Lower half of the watertight housing in a pool robot. Datum: centre of the sealing face, z down, x to the right, y away from you.
- Contents: battery 69 × 38 × 56 mm, centred at x −16, top 6.5 mm down; two 36 mm motors at y ±40, hanging from the lid to 63 mm down. They must not touch the battery.
- Lid: flat face, with a lip in a 108 × 124 mm opening of corner radius 14. Ten 2.9 mm screws enter it from below at (±64.5; 0, ±49) and (±22; ±72.5). Seal: 3 mm silicone cord.
- Two M8 receptacles through the right wall at y −34 and −13, 24.5 mm down, with 12 mm gaskets.
- Room: from 32.5 mm down, 118 × 134 mm, to 70 mm. At (±46; ±42) four pads of the filter beneath rise to 67.8 mm down; the tub's floor must lie close above them, to hold the filter down.
- 3 m of chlorinated water, IP68.
- 60,000 a year.

At 3 m the floor carries 0.03 × 108 × 124 = 400 N, and the seal can't tolerate a warped rim. I mould the tub in PC-ABS with 3 mm walls and 1° of draft.

The flange has a groove 4 mm wide and 2.3 deep, which squeezes the cord by 23 %. Ten ears take the screws, no more than 49 mm apart. The mould parts at the outer edge of the sealing face, where flange and ears are widest, 2.2 mm or more outside the groove. Flash there points outward, level with the face; where it is bent up it must be trimmed, as it would hold the lid off.

Bay walls 44 mm high, and 2.4 mm thick at the foot, hold the battery there with 0.3 mm of play. They just fit: 19 + 0.3 + 2.4 = 21.7 mm from the centre, and the motors begin at 22. A gap 14 mm wide in the end wall passes the leads.

Low ribs under the pack, and taller ones beside it, stiffen the floor. One slide forms both 8.3 mm receptacle holes. Every closed pod is to be leak-tested.

The part in FreeCAD (millimetres):

```python
"""Pod tub. Drawn with z up and the sealing face at z = 96.5, so that a depth in the brief is 96.5 - z; x and y have the brief's values."""

import math
import FreeCAD as App
import Part
from FreeCAD import Vector

DRAFT = 1.0
PIN_DRAFT = 0.6
PLAY = 0.3
SIDES = (1, -1)
CLEAR_D = 3.3
POD_X = 54
POD_L = 62
POD_R = 14
POD_WALL = 3
POD_Z0 = 29
POD_Z1 = 96.5
FLANGE_T = 4.2
FLANGE_W = 8
GROOVE_W = 4
GROOVE_DEPTH = 2.3
GROOVE_AT = 3.8
POD_SCREWS = [(s * (POD_X + 10.5), y) for s in SIDES for y in (-49, 0, 49)] + [(s * 22, e * (POD_L + 10.5)) for s in SIDES for e in SIDES]
PORTS_Y = (-34, -13)
PORT_Z = 72
PORT_D = 8
BATTERY = (69, 38, 56)
BATTERY_X = -16
BATTERY_Z = 34
BAY_T, BAY_Z, BAY_SLOT = 2.4, 76, 14


def slope(degrees):
    return math.tan(math.radians(degrees))


def outline(corners, grow=0.0, height=0.0):
    """A closed outline through corners (u, v, radius), grown all round."""
    points = [Vector(u, v, height) for u, v, _ in corners]
    hand = math.copysign(1, sum(a.cross(b).z for a, b in zip(points, points[1:] + points[:1])))
    marks = []
    for k, (point, (_, _, radius)) in enumerate(zip(points, corners)):
        arrive = (point - points[k - 1]).normalize()
        leave = (points[(k + 1) % len(points)] - point).normalize()
        turn = math.atan2(arrive.cross(leave).z, arrive.dot(leave))
        out = (arrive + leave).cross(Vector(0, 0, hand)).normalize()
        point, convex = point + out * (grow / math.cos(turn / 2)), math.copysign(1, turn * hand)
        radius = max(radius + convex * grow, 0.3) if radius else 0
        reach, sag = radius * abs(math.tan(turn / 2)), radius * (1 / math.cos(turn / 2) - 1)
        marks.append((point - arrive * reach, point - out * (convex * sag), point + leave * reach, radius))
    edges = []
    for before, (start, middle, end, radius) in zip(marks[-1:] + marks, marks):
        edges.append(Part.LineSegment(before[2], start).toShape())
        if radius:
            edges.append(Part.Arc(start, middle, end).toShape())
    return Part.Wire(edges)


def rectangle(u, v, width, length, radius=0.0):
    return [(u + a * width / 2, v + b * length / 2, radius) for a, b in ((1, -1), (1, 1), (-1, 1), (-1, -1))]


def prism(corners, root, tip, grow=0.0, draft=DRAFT):
    """An outline raised from height root, where it has its size, to height tip; it narrows by the draft."""
    if not draft:
        return Part.Face(outline(corners, grow, root)).extrude(Vector(0, 0, tip - root))
    return Part.makeLoft([outline(corners, grow, root), outline(corners, grow - abs(tip - root) * slope(draft), tip)], True, True)


def ear(x, y, d, root, tip):
    """A boss of diameter d at its tip, which widens by the draft upward to its root."""
    length = root - tip
    cone = Part.makeCone(d / 2, d / 2 + length * slope(PIN_DRAFT), length, Vector(x, y, tip))
    # the cone's seam faces the pod's middle, inside the flange
    return cone.rotated(Vector(x, y, 0), Vector(0, 0, 1), math.degrees(math.atan2(-y, -x)))


POD = rectangle(0, 0, 2 * POD_X, 2 * POD_L, POD_R)


def port_holes():
    return [Part.makeCylinder((PORT_D + PLAY) / 2, 10, Vector(POD_X - 2, y, PORT_Z), Vector(1, 0, 0)) for y in PORTS_Y]


floor, (long, wide, _) = POD_Z0 + POD_WALL, BATTERY
side, end = wide / 2 + PLAY, BATTERY_X + long / 2 + PLAY
bay = [(-POD_X - 1, side, 0), (end, side, 1), (end, BAY_SLOT / 2, 0), (end + BAY_T, BAY_SLOT / 2, 0), (end + BAY_T, side + BAY_T, 2.5), (-POD_X - 1, side + BAY_T, 0)]

tub = prism(POD, POD_Z1, POD_Z0, POD_WALL)
tub = tub.makeFillet(4.5, [e for e in tub.Edges if abs(e.CenterOfMass.z - POD_Z0) < 0.01])
tub = tub.fuse(prism(POD, POD_Z1, POD_Z1 - FLANGE_T, FLANGE_W)).removeSplitter()
tub = tub.cut(prism(POD, POD_Z1, floor)).removeSplitter()
tub = tub.makeFillet(2, [e for e in tub.Edges if abs(e.CenterOfMass.z - floor) < 0.01])

# ears for screws from below, so that the tub comes off while the lid stays in the robot; groove of the seal's cord
tub = tub.fuse([ear(x, y, 8.8, POD_Z1, POD_Z1 - FLANGE_T) for x, y in POD_SCREWS]).removeSplitter()
tub = tub.cut([Part.makeCylinder(CLEAR_D / 2, FLANGE_T + 2, Vector(x, y, POD_Z1 - FLANGE_T - 1)) for x, y in POD_SCREWS])
groove = prism(POD, POD_Z1 - GROOVE_DEPTH, POD_Z1 + 1, GROOVE_AT + GROOVE_W / 2, 0)
groove = groove.cut(prism(POD, POD_Z1 - 3, POD_Z1 + 2, GROOVE_AT - GROOVE_W / 2, 0))
tub = tub.cut(groove)

# battery bay: its walls reach above the pack's middle, and stand between it and the motors
tub = tub.fuse([prism([(x, s * y, r) for x, y, r in bay], floor - 0.5, BAY_Z, draft=PIN_DRAFT) for s in SIDES]).removeSplitter()
tub = tub.fuse([prism(rectangle(BATTERY_X - long / 2 - PLAY - 2, s * 8, 4, BAY_T), floor - 0.5, BAY_Z - 4, draft=PIN_DRAFT) for s in SIDES]).removeSplitter()

# ribs under the pack and beside it, which stiffen the floor
tub = tub.fuse([prism(rectangle(BATTERY_X + x, 0, 1.6, wide + 2), floor - 0.5, BATTERY_Z) for x in (-24, 0, 24)]).removeSplitter()
tub = tub.fuse([prism(rectangle((end + POD_X) / 2, s * (side + BAY_T / 2 - 2), POD_X - end - 1, 1.8), floor - 0.5, BATTERY_Z + 5, draft=PIN_DRAFT) for s in SIDES]).removeSplitter()
tub = tub.cut(port_holes()).removeSplitter()

result = tub
Part.show(result)
```
